Propeller for a small caged drone, turning clockwise seen from above. Datum (mm): centre of the motor's top face, z up.
- Lift: 1.0 N at 12,500 rpm for at most 21 W into the motor; 1.5 N at 15,400 rpm.
- Motor: 22.8 across; central spigot 5.4 across, 2.3 high. Three M1.6 threads at radius 7.4, equally spaced, for M1.6 x 3 screws with heads 1.3 high.
- Its top has three cooling openings between the threads, which should stay open. Each is 9 wide with corners of 3, and runs from radius 6.4 out through the rim.
- Room: cage parts begin at radius 51; a guard above at z 6; the cage's floor below, up to z −9.6.
- It must be possible to balance it.
- Users may knock it while cleaning.
- Yearly need 60,000, in dry air at 0 to 35 °C.

More disc area means less power for the same lift, so I take the propeller to 96 mm across, which leaves 3 mm to the cage. Three broad blades, 14 to 19 mm in chord beyond the hub, carry the load at this small diameter. Their angle falls from about 23° near the hub to 12° at the tip, as the air meets the tip faster.

At 15,400 rpm a blade of about 0.9 g, with its centre at 29 mm, pulls with 70 N. The root's 17 mm² then sees 4 MPa. The skirt round the motor sees more: about two thirds of each root joins it below the motor's top, on average 2 mm down, so 47 N bend its wall, which is 1.24 mm thick at the motor's top. Over 9 mm of width that makes about 41 MPa, two fifths of the 100 MPa or so that moist glass-filled nylon bears. I choose it for stiffness, so that thin blades keep their angle. Whether the lift is reached for 21 W must be tested.

The hub is a cap over the motor, centred by its spigot. Three notches over the cooling openings give it three lobes, each with a sunk screw over 1 mm of material. They begin at radius 6.4, as the openings do, and are 9.5 mm wide with corners of 3, so the openings stay free. Narrower notches from radius 8.2 would leave about half of each covered. Over 2.5 mm of material remains beside the screw heads. Three small cups in the top take balancing putty. Injection moulding gives every blade the same shape.

The part in CadQuery (millimetres):

```python
"""Propeller CW. The origin is on the motor's axis, 15.7 below the motor's top face, on which the hub rests; z points up."""

import math
import cadquery as cq

BOTH = (1, -1)
DRAFT = 0.6  # degrees, on long faces
PROP_SCREW = (1.6, 3)
SEAT_Z = 2.9
BELL_TOP = 12.8
SPIGOT_D = 5.4
BLADES, PROP_R, TIP_CORNER = 3, 47.7, 2.5
STATIONS = ((8.5, 4.4, -4.6, 17.2, 12.6, 1.7), (16.5, 6.3, -9.9, 17.1, 10.2, 1.6), (24.5, 7.4, -10.3, 17, 10.7, 1.45),
            (32.5, 7.6, -9.2, 16.9, 11.8, 1.3), (40.5, 7.4, -8.1, 16.8, 12.8, 1.2), (48.5, 7.1, -7.1, 16.7, 13.6, 1.1))
BLADE_EDGE, CAMBER = 0.7, 0.045
HUB_R, HUB_Z, HUB_TOP, SKIRT_R = 13.1, SEAT_Z + BELL_TOP, 18, 11.7
NOTCH_R, NOTCH_W = 6.4, 9.5  # the motor's cooling openings begin at 6.4 too, and are 9 wide
PROP_SCREW_R, PROP_HEAD_H, DIMPLE_R, DIMPLE_D, DIMPLE_ANGLE = 7.4, 1.3, 10.3, 2.6, 20


def lean(height, angle=DRAFT):
    return abs(height) * math.tan(math.radians(angle))


def turned(points):
    """The outline (radius, z) revolved about an upright axis."""
    return cq.Workplane("XZ").polyline(points).close().revolve(360, (0, 0, 0), (0, 1, 0))


def camber(station, across):
    """Height of a blade's middle line at a place across its chord."""
    _, lead, trail, lead_z, trail_z, _ = station
    u = (across - trail) / (lead - trail)
    return trail_z + (lead_z - trail_z) * u + 4 * CAMBER * (lead - trail) * u * (1 - u)


def blade_section(station):
    x, lead, trail, *_, thick = station
    places = (trail, (lead + trail) / 2, lead)
    upper, lower = (
        [cq.Vector(x, y, camber(station, y) + way * t / 2) for y, t in zip(places, (BLADE_EDGE, thick, BLADE_EDGE + 0.2))]
        for way in BOTH
    )
    return cq.Wire.assembleEdges([
        cq.Edge.makeThreePointArc(*upper),
        cq.Edge.makeLine(upper[2], lower[2]),
        cq.Edge.makeThreePointArc(*lower[::-1]),
        cq.Edge.makeLine(lower[0], upper[0]),
    ])


def blade():
    _, lead, trail, *_ = STATIONS[-1]
    root = STATIONS[0][0] - 1
    tip = (
        cq.Workplane("XY")
        .polyline([(root, -20), (PROP_R - 6, trail - 2.5), (PROP_R, trail), (PROP_R + 0.3, 0),
                   (PROP_R, lead), (PROP_R - 6, lead + 2), (root, 20)])
        .close()
        .extrude(HUB_TOP + 1)
        .edges("|Z")
        .filter(lambda e: abs(e.Center().x - PROP_R) < 0.01)
        .fillet(TIP_CORNER + 1)
    )
    return cq.Workplane(obj=cq.Solid.makeLoft([blade_section(s) for s in STATIONS])).intersect(tip)


def skirt_edge(across):
    """The hub's skirt ends along a slope just under each blade's root."""
    return min(13.1 + 0.5 * across, HUB_Z - 0.3)


def make_propeller_ccw():
    lobes = [360 / BLADES * k for k in range(BLADES)]
    sector = (
        cq.Workplane("YZ")
        .workplane(offset=SKIRT_R / 2 + 1)
        .polyline([(y, skirt_edge(y)) for y in (-8.5, 4.6, 8.5)] + [(8.5, HUB_TOP), (-8.5, HUB_TOP)])
        .close()
        .extrude(HUB_R)
    )
    skirt = (
        turned([(0, 8), (HUB_R, 8), (HUB_R - 0.2, HUB_TOP - 0.5), (HUB_R - 0.7, HUB_TOP), (0, HUB_TOP)])
        .intersect(sector)
        .union(blade())
    )

    propeller = turned([(0, HUB_Z), (HUB_R - 1, HUB_Z), (HUB_R - 1, HUB_TOP), (0, HUB_TOP)])
    for angle in lobes:
        propeller = propeller.union(skirt.rotate((0, 0, 0), (0, 0, 1), angle))
    propeller = propeller.cut(turned([(0, 7), (SKIRT_R + lean(HUB_Z - 7), 7), (SKIRT_R, HUB_Z), (0, HUB_Z)]))

    notch = (
        cq.Workplane("XY")
        .polyline([(NOTCH_R, -NOTCH_W / 2), (HUB_R + 1, -NOTCH_W / 2), (HUB_R + 1, NOTCH_W / 2), (NOTCH_R, NOTCH_W / 2)])
        .close()
        .extrude(HUB_TOP + 1)
        .edges("|Z and <X")
        .fillet(3)  # like the openings' corners
    )
    for angle in lobes:
        propeller = propeller.cut(notch.rotate((0, 0, 0), (0, 0, 1), angle + 180 / BLADES))

    return (
        propeller.faces(">Z")
        .workplane(origin=(0, 0, HUB_TOP))
        .hole(SPIGOT_D + 0.1, HUB_TOP)
        .polarArray(PROP_SCREW_R, 0, 360, BLADES)
        .cboreHole(PROP_SCREW[0] + 0.2, 3.5, PROP_HEAD_H, HUB_TOP - HUB_Z)
        .polarArray(DIMPLE_R, DIMPLE_ANGLE, 360, BLADES)
        .hole(DIMPLE_D, 0.8)  # cups for balancing
    )


def make_propeller_cw():
    return make_propeller_ccw().mirror("XZ")


result = make_propeller_cw()
```
